- Seat for an M6 screw head or nut on the back of a camera post.
- The post is a 40 x 40 mm aluminium section with 3 mm corner radii. An 8.2 mm wide slot runs down the middle of each face, between lips 4 mm thick.
- The screw passes through the post on the slot's centre line and is tightened to about 6 kN. Its head is 10 mm across.
- Two places on each post: one screw holds a boom with a camera (2.6 N m at the joint), the other a brace.
- The joint must not loosen, or the camera loses its calibration.
- Dry hall; 800 a year.

A 10 mm head over an 8.2 mm slot would rest on less than 1 mm at each side and dig into the aluminium. The preload would fade and the camera would move. A steel plate across the slot cures that.

It is 40 mm wide, as wide as the post, and 34 mm high. It lies on 34 x (34 - 8.2) = 877 mm² of the face's flat part, but 4 mm of steel don't spread the load that far. At 30 degrees from the head's rim the load reaches a circle of 14.6 mm, of which 55 mm² lie beside the slot, so 6 kN press there with about 110 MPa. The post's 6063-T6 yields at 170 MPa or more, so the strap doesn't dig in. The lips must not bend either: behind them the slot is 20 mm wide, so each stands free for 5.9 mm. With 3 kN on each, 4.6 mm from its root and borne by some 21 mm of its length, they would reach about 240 MPa alone. The strap alone, across the 20 mm, would reach about 300 MPa, and its S235 yields at 235. The two are about equally stiff there and share the load, which leaves some 120 MPa in the lips and 150 MPa in the strap. At 4 mm thick it matches the lips it bridges.

The boom's 2.6 N m, over half the post's width, adds 130 N to the screw: little against its preload.

There is one 6.6 mm hole in the middle, so the strap fits either way up and in both places. Laser cutting does all of it; tumbling takes off the burr, and zinc protects the steel.

The part in CadQuery (millimetres):

```python
"""Post strap."""

import cadquery as cq

SECTION = 40
STRAP_H = 34
STRAP_T = 4

strap = (
    cq.Workplane("XY")
    .rect(SECTION, STRAP_H)
    .extrude(STRAP_T)
    .edges("|Z")
    .fillet(2)
    .faces(">Z")
    .workplane(origin=(0, 0, STRAP_T))
    .hole(2 * 3.3)
)

result = strap
```
